This cover forms the front of a serving robot's body, from skirt to neck. Origin: floor under the drive axle, x forward.

- It meets the rear cover with a 1 mm gap. Height / x / half width of that seam: 230/35/197, 370/34/210, 560/−17/194, 705/−67/147, 805/−66/173, 1030/−53/115.
- Below 225 mm stays open for a scanner.
- Inside, a shelf reaches x = 178 at height 420, 85 mm to each side.
- The tray's back edge, at height 870, is hollowed round the chest: x = 47 on the centre line, curving back to x = 28 at 100 mm to each side, and straight from there.
- Two 25 mm square arm tubes run forward from x = −73 at height 836.5, 178.5 mm off centre.
- Three ultrasonic sensors at height 360, facing ahead and 37° to each side, each with two 16 mm eyes 23 mm apart; a 9.7 mm microphone at 980.
- It carries only itself and a 50 N push. It goes on from the front; 100 a year.

A smooth skin over 800 mm tall, 100 times a year, rules out an injection mould. I form it from ABS to a 3 mm wall, then rout, drill and paint it.

The tool draws forward. Skirt, waist and chest are then no undercuts, although the waist is much narrower than the skirt. The seam stays just inside the widest line and the sides have 3° of draft, so the sheet comes off.

The lower edge is at 228 mm, clear of the scanner. The skirt reaches x = 214 at the shelf's height, and the chest stays about 7 mm behind the tray's edge on the centre line, but only about 3 mm at 100 mm to each side, where that edge has come back to x = 28.

Each side has a notch 34 mm high for its arm tube. It runs from the seam to x = −22, where the skin has already drawn in to the inner side of the tube, so the shell slides on straight from the front. The sensor holes are 16.25 mm and square to the skin; the microphone's is 10 mm.

The model, in CadQuery:

```python
"""Front shell."""

import math
import cadquery as cq

FRONT, REAR = 1, -1
LEFT, RIGHT = 1, -1
SIDES = (LEFT, RIGHT)
UP = (0, 0, 1)
WALL = 3
SEAM = 1  # gap between shells
DRAFT = 3
SKIRT_BOTTOM, SLOT_TOP, NECK_Z = 186, 228, 1072  # the rear skirt flares into the base; the two are parted in that cove
BODY = [
    (154, -231, 214, 194, 35, 5.2, 2.1),
    (178, -230, 215, 193, 35, 5.2, 2.1),
    (196, -226, 217, 188, 35, 5.1, 2.1),
    (230, -238, 221, 197, 35, 5, 2.1),
    (300, -249, 223, 205, 35, 4.6, 2.1),
    (370, -252, 220, 210, 34, 4.1, 2.1),
    (460, -248, 206, 208, 17, 3.5, 2.1),
    (560, -232, 169, 194, -17, 3, 2.1),
    (640, -213, 122, 171, -49, 2.7, 2.1),
    (690, -197, 82, 151, -64, 2.6, 2.1),
    (705, -194, 72, 147, -67, 2.6, 2.1),
    (722, -204, 72, 155, -70, 2.8, 2.1),
    (755, -217, 70, 168, -72, 3, 2.2),
    (805, -220, 60, 173, -66, 3, 2.3),
    (866, -216, 41, 166, -56, 3, 2.3),
    (930, -208, 26, 151, -53, 3, 2.2),
    (985, -199, 12, 133, -53, 3.1, 2.1),
    (1030, -188, -2, 115, -53, 3.3, 2),
    (1052, -179, -9, 103, -53, 3.3, 2),
    (1063, -167, -14, 88, -53, 3, 2),
    (1072, -147, -19, 67, -53, 2.6, 2),
    (1084, -120, -26, 39, -53, 2.2, 2),
]
BODY_LEVELS = [154, 166, *range(174, 223, 6), *range(234, 670, 20), 668, *range(680, 746, 7), *range(754, 1030, 17), 1037, 1045, 1051, 1056, 1060, 1063, 1066, 1069, 1072, 1075, 1078]  # closer at cove, waist and shoulder
PARTING = {FRONT: -90, REAR: 52}  # each half runs on to this plane, and is trimmed to the seam
SONAR_Z, SONAR_PITCH, SONAR_HOLE = 360, 23, 16.25
SONARS = [(FRONT, 0), (FRONT, 40), (FRONT, -40), (REAR, 83), (REAR, -83), (REAR, 52), (REAR, -52), (REAR, 0)]  # half, angle as skin_point takes it; at 40 the skin faces 37 degrees to the side
MICROPHONE_Z, MICROPHONE_HOLE = 980, 10
TRIM_R = 7  # inside corners of routed notches
TUBE = 25
SHOULDER_Z, SHOULDER_T = 820, 4
ELBOW_X = -86
BEAM_Z = SHOULDER_Z + SHOULDER_T + TUBE / 2
NOTCH = {FRONT: -22, REAR: ELBOW_X - TUBE / 2 - 4}  # the shells are notched this far for the arm frame
NOTCH_H = TUBE + 9


def body_row(z):
    """The body's section at any height, on curves that pass through the rows and never overshoot them."""
    k = min(max(sum(row[0] <= z for row in BODY) - 1, 0), len(BODY) - 2)
    step = BODY[k + 1][0] - BODY[k][0]
    t, row = (z - BODY[k][0]) / step, []
    for i in range(1, 7):
        before, now, after = ((BODY[j + 1][i] - BODY[j][i]) / (BODY[j + 1][0] - BODY[j][0]) for j in (max(k - 1, 0), k, min(k + 1, len(BODY) - 2)))
        p, q = (2 * a * now / (a + now) if a * now > 0 else 0 for a in (before, after))
        row.append(BODY[k][i] + step * (now * t * t * (3 - 2 * t) + p * t * (1 - t) ** 2 + q * t * t * (t - 1)))
    return row


def skin_point(half, z, angle):
    """A point of the front or rear half; angle is 0 on the centre line, 90 at the left seam and -90 at the right one."""
    back, front, width, seam, *fullness = body_row(z)
    depth, n = (front - seam, fullness[1]) if half == FRONT else (seam - back, fullness[0])
    c, s = math.cos(math.radians(angle)), math.sin(math.radians(angle))
    r = (abs(c) ** n + abs(s) ** n) ** (-1 / n)
    return cq.Vector(seam + half * depth * r * c, (width - depth * r * c * math.tan(math.radians(DRAFT))) * r * s, z)


def skin_normal(half, z, angle):
    along = skin_point(half, z, angle + 0.1) - skin_point(half, z, angle - 0.1)
    return along.cross(skin_point(half, z + 0.1, angle) - skin_point(half, z - 0.1, angle)).normalized() * half


def under_skin(half, z, angle, depth):
    """The point at height z that lies depth under the skin."""
    above = z
    for _ in range(4 if depth else 0):
        above = z + depth * skin_normal(half, above, angle).z
    point = skin_point(half, above, angle) - skin_normal(half, above, angle) * depth
    return cq.Vector(point.x, point.y, z)


def on_skin(half, z, angle=0):
    """A frame on the skin: z points out of it, x up along it."""
    normal = skin_normal(half, z, angle)
    return cq.Plane(skin_point(half, z, angle), cq.Vector(UP) - normal * normal.z, normal)


def body_section(half, z, depth):
    """Half a section, carried on past the seam at its draft."""
    points = [under_skin(half, z, angle, depth) for angle in range(-90, 91, 9)]
    x = PARTING[half] - half * depth
    feet = [cq.Vector(x, p.y + side * abs(p.x - x) * math.tan(math.radians(DRAFT)), z) for p, side in ((points[0], RIGHT), (points[-1], LEFT))]
    return cq.Wire.assembleEdges([
        cq.Edge.makeLine(feet[0], points[0]),
        cq.Edge.makeSpline(points, parameters=list(range(len(points)))),
        cq.Edge.makeLine(points[-1], feet[1]),
        cq.Edge.makeLine(feet[1], feet[0]),
    ])


def body(half, depth):
    """The front or rear half of the body as a solid, depth under the skin."""
    return cq.Workplane(obj=cq.Solid.makeLoft([body_section(half, z, depth) for z in BODY_LEVELS]))


def seam_line(half):
    """The edge of a shell from the side. It stays just inside the widest line."""
    return [(body_row(z)[3] + half * SEAM / 2, z) for z in (*BODY_LEVELS[:-7], NECK_Z + 20)]


def shell_outline(half):
    """What a shell covers from the side: up to the seam, and round the arm frame."""
    edge, low = seam_line(half), SLOT_TOP if half == FRONT else SKIRT_BOTTOM
    notch = (
        cq.Workplane()
        .box(100, 600, NOTCH_H)
        .edges("|Y")
        .fillet(TRIM_R)
        .translate((NOTCH[half] - half * 50, 0, BEAM_Z))
    )
    return (
        cq.Workplane("XZ", origin=(0, 250, 0))
        .spline(edge)
        .lineTo(half * 300, edge[-1][1])
        .lineTo(half * 300, edge[0][1])
        .close()
        .extrude(500)
        .intersect(cq.Workplane(origin=(0, 0, (low + NECK_Z) / 2)).box(600, 600, NECK_Z - low))
        .cut(notch)
    )


SONAR_EYES = [(0, side * SONAR_PITCH / 2) for side in SIDES]


def shell(half):
    part = body(half, 0).cut(body(half, WALL)).intersect(shell_outline(half))
    for which, angle in SONARS:
        if which == half:
            eyes = cq.Workplane(on_skin(half, SONAR_Z, angle)).pushPoints(SONAR_EYES).circle(SONAR_HOLE / 2).extrude(12, both=True)
            part = part.cut(eyes)
    return part


microphone = cq.Workplane(on_skin(FRONT, MICROPHONE_Z)).circle(MICROPHONE_HOLE / 2).extrude(10, both=True)

result = shell(FRONT).cut(microphone)
```
